- Job: an upright in the body frame of a tracked firefighting robot. It holds up a rail that carries deck and hood, and anchors a strut that steadies the side panel.
- Datum: the top face of the steel floor plate it stands on.
- Above: the underside of the rail, a 40 mm square steel tube, at 466 mm.
- Outward side: an M10 stud at 62 mm height, screwed in from outside. The strut on it is 266 mm long, and its 22 mm end face bears on the post.
- The inside of the post can't be reached once the frame is joined.
- Loads: about 250 N down from the bodywork, and 100 N across the strut's far end.
- Environment: water, foam and mud.
- Needed: 240 a year.

The loads are small: 100 N at 266 mm gives 27 Nm. What sizes the post is the thread in its side. A blind rivet nut M10 is 18 mm long and needs a 13 mm hole, so I take 40 × 40 × 4 mm square tube. It has 32 mm of room inside and a flat face wide enough for the hole. Even with the hole cut out, the section modulus is 4.2 cm³, and the bending stress is only about 6 MPa.

S355 welds straight to floor and rail, and the 40 mm width matches the rail's. The tube is sawn square to 466 mm, so it fills the space without packing. One hole is drilled through the outer wall only, 62 mm above the foot. The opposite wall stays whole. Paint goes on after welding, with the thread's place masked.

The model, in OpenSCAD:

```openscad
// Frame post.

$fn = 96;

RIVET_NUT_HOLE = 13;  // M10
HOOD_T = 5;
DECK_Z = 1137;
SPONSON_Z = 626;
POST = 40;
WALL = 4;
RAIL_TOP = DECK_Z - HOOD_T;
PILLAR_Z = 688;
eps = 0.01;


module rounded_rectangle(w, h, r) {
    offset(r = r)
        square([w - 2 * r, h - 2 * r], center = true);
}


module box_tube(w, h, wall, length) {
    linear_extrude(height = length)
        difference() {
            rounded_rectangle(w, h, 2 * wall);
            rounded_rectangle(w - 2 * wall, h - 2 * wall, wall);
        }
}


difference() {
    box_tube(POST, POST, WALL, RAIL_TOP - POST - SPONSON_Z);

    // rivet nut hole, through the +y wall only
    translate([0, POST / 2 - WALL - eps, PILLAR_Z - SPONSON_Z])
        rotate([-90, 0, 0])
            cylinder(d = RIVET_NUT_HOLE, h = WALL + 2 * eps);
}
```
